A router's cross axis is driven by a lead screw that is held lengthwise at one end only. This part is that hold.

Datum: the screw's axis, and the outer side face of the frame's post, which is square to it.

- The post's front edge is 23 mm behind the axis. A slot 6.2 mm wide runs up its face, centred 33 mm behind the axis, and takes M5 slot nuts.
- Bearing: 16 mm outside, 5 mm wide, its inner end level with the post's face. A nut 8 mm across flats on the screw's tip must be reached from outside.
- A 3 mm retainer plate clamps the bearing's outer ring from the inner side, with two M3 screws 14 mm apart, 10 mm behind the axis.
- Thrust: 125 N either way at work, and 360 N if the motor stalls.
- The block must shift along the slot until the screw has centred it, without turning.
- Dusty workshop; 100 a year.

The thrust acts 33 mm from the slot, so it bends the block with 125 x 33 = 4.1 N m. I estimate about 70 MPa at the screw pocket, more than a printed plastic would stand, so the block is milled from 6061-T6 bar and anodised. A stall brings 70 x 360 / 125 = 200 MPa, still below the 240 MPa at which that temper may begin to yield.

It is 9 mm thick and 22 mm wide, which leaves 3 mm of wall round the bearing. The seat is 4.96 mm deep for a 5 mm ring, gauged because stock ones may be narrower, so the retainer grips the ring before it touches the block. A 12.5 mm window behind the seat lets a nut driver in.

Two tongues, 5.8 mm wide, enter the 6.2 mm slot and stop the block from turning while it slides. The two M5 screws sit between them, with their heads sunk 6 mm deep. The heel reaches 9.5 mm behind the screws. Thrust away from the post therefore pulls them with 125 x 42.5 / 9.5 = 560 N, 280 N each. In a stall it is 360 x 42.5 / 9.5 = 1610 N, 805 N each. An M5 screw holds ten times that, but the slot's lips, 1.8 mm thick, are weaker. Each lip takes 403 N from a nut, about 1.5 mm from its root and spread over some 8.8 mm of slot. I estimate 403 x 1.5 x 6 / (8.8 x 1.8 x 1.8) = 127 MPa there, below the 170 MPa at which the post's 6063-T6 may begin to yield.

CAD program (build123d, mm):

```python
"""Tail block. Aluminium: the screw's thrust acts 33 mm from its screws, and bends it with about 70 MPa, or 200 MPa in a stall.

The lead screw's axis is the z axis, and behind it is -y. z = 0 is the block's outer face; the post's face lies at z = 9.
"""

from build123d import *

M5_CLEAR = 5.5
M5_HEAD_ROOM = 9
LEAD_IN = 0.5
CELL = 20  # side of one cell of the extrusions
SUPPORT_CENTRE = 23
BEARING_W = 5
BEARING_WINDOW = 12.5
RETAINER_SCREWS = [(-7, -10), (7, -10)]
RETAINER_THREAD = 6
BEARING_NIP = 0.04
TAIL_W, TAIL_T, TAIL_BACK, TONGUE_W, TONGUE_H = 22, 9, -42.5, 5.8, 2.4
TAIL_SCREW_X, TAIL_SEAT, TONGUE_L, TAIL_FIT = (-4.7, 4.7), 6, 2.8, 15.99
UPRIGHT_Y = -SUPPORT_CENTRE - CELL
FRONT_SLOT_Y = UPRIGHT_Y + CELL / 2
BEARING_SEAT_L = BEARING_W - BEARING_NIP
LOW = (Align.CENTER, Align.CENTER, Align.MIN)
HIGH = (Align.CENTER, Align.CENTER, Align.MAX)


def bore(d, depth, mouth=0):
    """A flat-bottomed hole down from each current place; mouth is the diameter of its 90 degree countersink."""
    Cylinder(d / 2, depth, align=HIGH, mode=Mode.SUBTRACT)
    if mouth:
        Cone(d / 2, mouth / 2, (mouth - d) / 2, align=HIGH, mode=Mode.SUBTRACT)


def seat(d, depth):
    """A bore with a lead-in chamfer."""
    bore(d, depth, d + 2 * LEAD_IN)


with BuildPart() as tail:
    with BuildSketch():
        Circle(TAIL_W / 2)
        Rectangle(TAIL_W, -TAIL_BACK, align=(Align.CENTER, Align.MAX))
    extrude(amount=TAIL_T)
    with Locations(*[(s * (TAIL_W - TONGUE_L) / 2, FRONT_SLOT_Y, TAIL_T) for s in (-1, 1)]):
        Box(TONGUE_L, TONGUE_W, TONGUE_H, align=LOW)
    with Locations((0, 0, TAIL_T)):
        seat(TAIL_FIT, BEARING_SEAT_L)  # K7 for a 625 bearing
        bore(BEARING_WINDOW, TAIL_T)
        with Locations(*RETAINER_SCREWS):
            bore(3, RETAINER_THREAD)
    with Locations(*[(x, FRONT_SLOT_Y, TAIL_T) for x in TAIL_SCREW_X]):
        bore(M5_CLEAR, TAIL_T)
    with BuildSketch():
        with Locations((0, FRONT_SLOT_Y)):
            SlotCenterToCenter(TAIL_SCREW_X[1] - TAIL_SCREW_X[0], M5_HEAD_ROOM)
    extrude(amount=TAIL_SEAT, mode=Mode.SUBTRACT)

result = tail.part
```
